Please close the gap between base plate and floor along the right side of a hospital robot, so that shoes and hems stay out of its wheels. It carries nothing, but will be kicked and mopped.

Distances are outward from the centreline, ahead of or behind the drive axle, and up from the floor. The base plate's underside is at 100, its edge about 265 out. It has M4 threads 256 out, at 130 ahead and at 40 and 130 behind. Three screw heads, 9.5 mm across, stand below it: 255 out and 168 ahead, 248 out and 87 ahead, 249 out and 80 behind.

The nose ends 201 ahead, and the rear skirt's corner begins 268 behind. The rear skirt's flange lies under the base plate from 257 behind, and reaches 235 out. Castors sweep a radius of 67.6 about points 200 out, 215 ahead and behind; their top plates lie under the base plate and reach 233.5 out. The tyre's outer face is 223 out. Stay within 275 out, and at least 25 off the floor. Yearly need: 200.

Kicks and wet mops suggest coated steel rather than plastic, and one bend is enough: an angle of 1.5 mm sheet, lasered, folded and powder coated. Its face stands 272 mm out and reaches from the base plate down to 30 mm off the floor. The inner side is then at 270.5, which leaves the castors about 3 mm as they swing.

The length of 465 mm leaves a 2 mm gap to the nose and to the rear skirt. A 36 mm flange lies under the base plate and stiffens the upper edge. Three 4.5 mm holes take its screws, and three 11 mm holes let it lie flat over the screw heads. The flange ends 236 out, 13 mm clear of the tyre, 2.5 mm clear of the castors' plates and 1 mm clear of the rear skirt's flange.

The part in build123d (millimetres):

```python
"""Right skirt."""

import math
from build123d import *

WIDTH = 550
SIDE = WIDTH / 2
GAP = 2
NOSE_Z = (30, 185)
NOSE_END = -201
DOOR_PIVOT = (255, -168)
DOOR_JOURNAL = (7.95, 12)
LOCK_AT = (80, 158)
LOCK_PLAY = 0.5
DOOR_STOP_R = 81
DOOR_STOP_AT = 95
BASE_Z = 100
BASE_T = 4
BASE_TOP = BASE_Z + BASE_T
SKIRT_T, SKIRT_FLANGE, SKIRT_OUT, SKIRT_WING = 1.5, (36, 31), (272, 288), 20  # side, rear
SKIRT_SCREW_IN = 16
SKIRT_SCREW_Y = (-130, 40, 130)
LOCK_GRIP = 30.2
UP = (0, 0, 1)
DOWN = (0, 0, -1)
SIDES = (1, -1)  # the robot's left, then its right
BELOW = (Align.CENTER, Align.CENTER, Align.MAX)


def on(way, *points):
    """Places whose z points along way: where a screw's head bears, or a hole begins."""
    return [Plane(p, (0, way[0], 0) if way[0] else (1, 0, 0), way).location for p in points]


def along(places, by):
    return [at * Pos(0, 0, by) for at in places]


def polar(r, degrees):
    return r * math.cos(math.radians(degrees)), r * math.sin(math.radians(degrees))


def holes(places, d, depth):
    with Locations(*places):
        Cylinder(d / 2, depth, align=BELOW, mode=Mode.SUBTRACT)


def outline(*corners):
    """A face through corners (x, y) or (x, y, radius)."""
    with BuildSketch() as shape:
        with BuildLine():
            Polyline([c[:2] for c in corners], close=True)
        make_face()
        for x, y, r in (c for c in corners if len(c) == 3):
            fillet(shape.vertices().sort_by_distance((x, y, 0))[0], r)
    return shape.sketch if shape.face().normal_at().Z > 0 else Sketch([-shape.face()])


def folded(points, t):
    """The section of a sheet that lies to the left of the line through points, bent to an inside radius of t."""
    points = [Vector(p) for p in points]
    lefts = [Vector(0, 0, 1).cross(b - a).normalized() for a, b in zip(points, points[1:])]
    near, far = [], []
    for p, a, b in zip(points, lefts[:1] + lefts, lefts + lefts[-1:]):
        q, turn = p + (a + b) * t / (1 + a.dot(b)), a.cross(b).Z
        radii = [(), ()] if abs(turn) < 1e-6 else [(2 * t,), (t,)] if turn > 0 else [(t,), (2 * t,)]
        near.append((p.X, p.Y, *radii[0]))
        far.append((q.X, q.Y, *radii[1]))
    return outline(*near, *far[::-1])


side_skirt_screws = on(DOWN, *[(s * (SKIRT_OUT[0] - SKIRT_SCREW_IN), y, BASE_Z - SKIRT_T) for s in SIDES for y in SKIRT_SCREW_Y])
LOCK_POST = (SIDE - LOCK_GRIP + LOCK_PLAY + DOOR_JOURNAL[0] / 2, LOCK_AT[0])
door_posts = on(UP, *[(s * x, y, BASE_TOP) for x, y, _ in (Vector(DOOR_PIVOT), Vector(DOOR_PIVOT) + polar(DOOR_STOP_R, DOOR_STOP_AT), Vector(LOCK_POST)) for s in SIDES])


def skirt(plane, out, flange, reach):
    with BuildSketch(plane) as section:
        add(folded([(out, NOSE_Z[0]), (out, BASE_Z), (out - flange, BASE_Z)], SKIRT_T))
    extrude(section.sketch, reach)


def make_left_skirt():
    with BuildPart() as side:
        end = SKIRT_OUT[1] - SKIRT_WING - GAP
        skirt(Plane.XZ.offset(-end), SKIRT_OUT[0], SKIRT_FLANGE[0], end - NOSE_END - GAP)
        holes(side_skirt_screws, 4.5, SKIRT_T)
        holes(along(door_posts, -BASE_T), 11, SKIRT_T)
    return side.part


with BuildPart() as side:
    add(mirror(make_left_skirt(), Plane.YZ, mode=Mode.PRIVATE))

result = side.part
```
